- Function: seat for the spring of a slipping clutch in a toy's small gearbox. It ends up fixed for good on the output pinion's tube, and its place sets the spring's load.
- Datum: the tube's end face, z along the tube toward the clutch.
- Tube: acetal, 6.8 mm outside at its end, slightly larger further up. A 4 mm steel pin runs through it and out of its end.
- Spring: 9.5 mm outside, 0.8 mm wire. Its lower end must lie at z = 2.2, where it presses with 7 N.
- Below, a fixed boss ends at z = −1.0. From z = 3.3 upward a gear's tips pass 6.6 mm from the axis.
- Collar, spring and tube turn together at up to 55 rpm. They have end play: 0.2 mm down and 0.3 mm up.
- No adjustment in assembly. 100,000 a year.

With no adjustment allowed, the collar itself must find its height. A lip 0.8 mm thick at its lower end lands on the tube's end face and puts the spring's seat at z = 2.2. The lip's 4.8 mm hole clears the 4 mm pin, and its underside is drawn 0.2 mm above the fixed boss. The end play can use up that gap, and the collar then runs on the boss; it bears only the clutch's small weight there, as the spring's force stays between collar and clutch.

I mould it in acetal, the tube's own material, so that the two can be welded ultrasonically. The bore is drawn 6.72 mm at the lip, 0.08 mm under the tube; this tight fit stands for a shear joint, whose larger overlap melts. A 0.3 mm lead-in starts it straight.

Less the lead-in, the joint is 1.9 mm long, so 7 N over π × 6.8 × 1.9 = 41 mm² is only 0.17 MPa. An outside diameter of 10.6 mm carries the whole 9.5 mm spring and stays inside the passing gear's tips.

The model, in CadQuery:

```python
"""Clutch collar. The spring's seat, welded ultrasonically to the pinion's tube until its lip lands, which sets the preload; its shear joint is drawn as a tight fit. The tube's end face, the brief's datum, lies at z = 4 here"""

import math
import cadquery as cq

RIB_DRAFT = 0.7  # of bosses, ribs and bores
LEAN = math.tan(math.radians(RIB_DRAFT))
LEAD = 0.3  # this collar's bore
CLUTCH_Z = 16.4
COLLAR_LIP = 0.8
OUTPUT_PIN = (4, 32)
CLUTCH_LONG = 6.2
OUTPUT_TUBE = 6.8


def post(d, z0, z1, lean=LEAN):
    """A drafted round: d across at z0, and growing toward z1."""
    return cq.Workplane(obj=cq.Solid.makeCone(d / 2, d / 2 + lean * (z1 - z0), z1 - z0, cq.Vector(0, 0, z0)))


def lead_in(d, z, lead=LEAD):
    """The chamfer of a bore whose mouth lies at z and opens up."""
    return post(d - 0.2, z - lead - 0.1, z + 0.1, lean=1)


COLLAR_Z = CLUTCH_Z - 4 - CLUTCH_LONG
TUBE_END = COLLAR_Z - 3 + COLLAR_LIP

collar = (
    cq.Workplane("XY", origin=(0, 0, COLLAR_Z - 3))
    .circle(10.6 / 2)
    .circle((OUTPUT_PIN[0] + 0.8) / 2)
    .extrude(3)
    .cut(post(OUTPUT_TUBE - 0.08, TUBE_END, COLLAR_Z))
    .cut(lead_in(OUTPUT_TUBE, COLLAR_Z))
)

result = collar
```
